- Ties the moving end of an energy chain to a robot's saddle. The machine has a left and a right robot, and one part should serve both.
- Datum: on the saddle's top, over the centre line of the linear axis that carries it, and 40 mm in front of the centre of that axis's carriage; x outward, y along the travel. On the left robot, x points the other way.
- The saddle's flat top ends at x = 95. It has M5 threads at x = 82, y ±10.
- An upright on the saddle reaches x = 68.
- The chain is 40 wide, centred on x = 133, and its top is level with the saddle's. Its end link has two M4 threads at x = 118 and 148, both 12 mm toward the machine's front.
- A fixed wall stands at x = 170. On the right robot's side a 5 mm lead runs down it, within the stay's travel, with its near side at x = 161.5.
- Load: about 10 N of chain and leads, at up to 500 mm/s.
- 24 a year, in a workshop with weld spatter.

Since the chain's top is level with the saddle's, a flat strip can lie on both. I cut it by laser from 3 mm DC01, 84 × 56, with no bends.

It runs from x = 73 to 157. That keeps it 5 off the upright, 13 off the wall and 4.5 off the lead on the right wall. Two 5.5 holes take the saddle's screws.

The chain needs only two M4 holes, but I cut four, at y = 12 and -12. The stay is turned half round for the left robot, which swaps front and rear, and the second pair then meets the chain's threads. One part number covers both sides.

The chain hangs 38 mm beyond the saddle's edge. With 10 N that is 380 N mm on a section of 56 × 3² / 6 = 84 mm³, or 4.5 MPa. The thickness is there for stiffness in handling and travel.

The model, in CadQuery:

```python
"""Y stay."""

import cadquery as cq

CLEARANCE = {3: 3.4, 4: 4.5, 5: 5.5, 6: 6.6, 8: 9, 10: 11, 12: 13.5}
CHAIN_HOLE_X = 12
Y_CHAIN = (40, 60)
Y_CHAIN_X = 133
STAY_T = 3

Y_STAY_SCREWS = [(82, -10), (82, 10)]

stay = (
    cq.Workplane("XY", origin=(115, 0, 0))
    .box(84, 56, STAY_T, centered=(True, True, False))
    .edges("|Z")
    .fillet(4)
    .faces(">Z")
    .workplane(origin=(0, 0, 0))
    .pushPoints(Y_STAY_SCREWS)
    .hole(CLEARANCE[5])
    .faces(">Z")
    .workplane(origin=(Y_CHAIN_X, 0, 0))
    .rarray(Y_CHAIN[0] - 10, 2 * CHAIN_HOLE_X, 2, 2)
    .hole(CLEARANCE[4])
)

result = stay
```
